A thin steel strip covers the top of a linear slide. At one end it is folded down over the end plate, and there it must be held flat and square.

The folded end is 66 mm wide, 0.3 mm thick and reaches 13.5 mm down from the plate's top edge; the fold's curve takes the first 1.5 mm. The plate has two M3 threads, 40 mm apart and 8 mm below that edge, and the strip has matching holes. A cap leaves 7 mm of room in front of the plate, screw heads included. Allow for a pull of 20 N as the carriage drags on the strip. Carton dust gets about, and the strip is taken off now and then. 200 yearly.

Screw heads alone would dimple a 0.3 mm strip and let its edges lift, so a flat bar spreads the pressure over most of the width. It is 60 x 10 mm, with 3.4 mm holes 40 mm apart on its middle line.

With the screws 8 mm down, the bar covers the strip from 3 to 13 mm below the edge. That keeps it 1.5 mm clear of the fold, so it cannot crease it. At 2 mm thick it stays stiff between the screws, and with the strip and a low M3 head it takes about 4 of the 7 mm.

Stainless 304 sheet needs no coating that would scrape off when the strip is changed. The laser cuts outline and holes in one go, and tumbling takes off the burr. The corners are rounded by 2 mm.

The part in build123d (millimetres):

```python
"""Strip clamp.

x = 0 is the face against the strip, y runs across the strip and z points up.
The origin lies midway between the screws, 8 below the plate's top edge.
"""

from build123d import *

PX = (1, 0, 0)
PY = (0, 1, 0)
PZ = (0, 0, 1)
SIDES = (-1, 1)
CUT = Mode.SUBTRACT
CLEAR = {3: 3.4, 4: 4.5, 5: 5.5, 6: 6.6}


def both(*sizes):
    return [side * size for size in sizes for side in SIDES]


def oblong(u0, u1, v0, v1, r=0):
    return [(u0, v0, r), (u1, v0, r), (u1, v1, r), (u0, v1, r)]


TAB_SCREW_Y = 20
STRIP_CLAMP, STRIP_CLAMP_T = oblong(-30, 30, -5, 5, 2), 2


def profile(points):
    """A sketch from an outline with corner radii."""
    with BuildSketch() as sketch:
        Polygon(*[p[:2] for p in points], align=None)
        for r in {p[2] for p in points if len(p) > 2 and p[2]}:
            fillet([sketch.vertices().sort_by_distance((*p[:2], 0))[0] for p in points if p[2:] == (r,)], r)
    return sketch.sketch


def disc(d, u=0, v=0):
    with BuildSketch() as sketch:
        with Locations((u, v)):
            Circle(d / 2)
    return sketch.sketch


def prism(axis, section, start, end, mode=Mode.ADD):
    """Extrudes an outline or a sketch along "x" (drawn in y, z), "y" (in x, z) or "z" (in x, y)."""
    plane, way = {"x": (Plane.YZ.offset(start), PX), "y": (Plane.XZ.offset(-start), PY), "z": (Plane.XY.offset(start), PZ)}[axis]
    extrude(plane * (profile(section) if isinstance(section, list) else section), amount=end - start, dir=way, mode=mode)


with BuildPart() as clamp:
    prism("x", STRIP_CLAMP, -STRIP_CLAMP_T, 0)
    for y in both(TAB_SCREW_Y):
        prism("x", disc(CLEAR[3], y), -STRIP_CLAMP_T, 0, CUT)

result = clamp.part
```
